Filtered air must get from the removable dust bin of a robot vacuum cleaner to its fan. Datum: robot's centre on the floor; x forward, y left, z up (mm).

- Fan: axis at x −68, y −99; top face at z 44.2; inlet 24 across. It stands on a soft rubber cup and must be held down from above.
- Bin: upright face at x −100.1. Its air opening is centred on y −99, 33 wide, z 49.4 to 58.6. The bin slides in along x and its top is at z 62.
- Two chassis posts for ST2.9 screws, tops at z 47, at (−44, −75) and (−86, −125.7).
- Both air joints are made again and again or shaken by the fan, and must stay tight.
- 300,000 a year.

Both joints need soft foam, so I set the faces to squeeze 4 mm gaskets. The underside sits on the posts at z 47, 2.8 mm over the fan: 30 per cent squeeze, which also presses the fan into its cup. The bin's end lies at x −97.2, 2.9 mm from the bin.

The duct is a flat ABS box, 40 wide and 14.5 high, ending in a half round over the fan. Its passage is 36 × 11 mm at the mouth, 400 mm², more than the bin's opening of 33 × 9.2 mm. It widens slightly toward the bin, so one slide in the mould can draw out. A core for the 24 mm inlet meets that slide, and the box comes out in one piece with no seam to leak.

Walls are 1.7 to 1.9 mm at the mouth and thicken toward the fan, and the passage's inside corners are rounded by 1 mm. Two ears, 2 mm thick, reach to the posts on opposite sides of the fan, so the gasket is pressed evenly.

CAD program (CadQuery, mm):

```python
"""Fan duct. Leads from the bin's lid to the fan, and presses the fan into its mount."""

import math
import cadquery as cq

DRAFT = 0.7
THIN = 2.0  # thickness of the ears, and radius round the top of the box
THIN_COVE = THIN / 2
CLEAR = 3.2
FAN_X = -68
FAN_Y = -99
FAN_INLET = 24
DUCT_Z, DUCT_H, DUCT_W, DUCT_X, DUCT_SCREWS = 47, 14.5, 40, -97.2, [(-44, -75), (-86, -125.7)]


def lean(height, draft=DRAFT):
    return abs(height) * math.tan(math.radians(draft))


def duct_room():
    """It widens toward the bin."""
    half, z0, z1 = DUCT_W / 2 - 1.9, DUCT_Z + 1.7, DUCT_Z + DUCT_H - 1.7
    nose, taper = FAN_X + half, lean(FAN_X + half - DUCT_X)
    plan = [(DUCT_X, FAN_Y - half), (nose, FAN_Y - half + taper), (nose, FAN_Y + half - taper), (DUCT_X, FAN_Y + half)]
    height = (
        cq.Workplane("YZ", origin=(DUCT_X - 1, FAN_Y, (z0 + z1) / 2))
        .rect(2 * DUCT_W, z1 - z0)
        .extrude(50, taper=DRAFT)
    )
    return (
        cq.Workplane("XY", origin=(0, 0, DUCT_Z))
        .polyline(plan)
        .close()
        .extrude(70 - DUCT_Z)
        .edges("|Z and >X")
        .fillet(half - 1)
        .intersect(height)
        .edges("not(|Z or <X)")
        .fillet(THIN_COVE)
    )


def duct_plan():
    half, nose = DUCT_W / 2, FAN_X + DUCT_W / 2
    back = DUCT_X - 10
    corners = [(back, FAN_Y - half), (nose, FAN_Y - half), (nose, FAN_Y + half), (back, FAN_Y + half)]
    return cq.Sketch().polygon(corners + corners[:1]).vertices(">X").fillet(half - 0.5)


duct = (
    cq.Workplane("XY", origin=(0, 0, DUCT_Z))
    .placeSketch(duct_plan())
    .extrude(DUCT_H, taper=DRAFT)
    .faces(">Z")
    .edges()
    .fillet(THIN)
)
duct = duct.intersect(cq.Workplane("XY").box(-DUCT_X, 200, 70, centered=False).translate((DUCT_X, -200, 0)))

for x, y in DUCT_SCREWS:
    toward_fan = cq.Plane(origin=(x, y, DUCT_Z), xDir=(FAN_X - x, FAN_Y - y, 0), normal=(0, 0, 1))
    length = math.hypot(FAN_X - x, FAN_Y - y)
    duct = duct.union(cq.Workplane(toward_fan).circle(7 / 2).extrude(THIN))
    duct = duct.union(cq.Workplane(toward_fan).center(length / 2, 0).rect(length, 6.6).extrude(THIN))

duct = duct.cut(duct_room())
duct = duct.cut(cq.Workplane("XY", origin=(FAN_X, FAN_Y, DUCT_Z)).circle(FAN_INLET / 2).extrude(4))
duct = duct.cut(cq.Workplane("XY", origin=(0, 0, DUCT_Z)).pushPoints(DUCT_SCREWS).circle(CLEAR / 2).extrude(60 - DUCT_Z))

result = duct
```
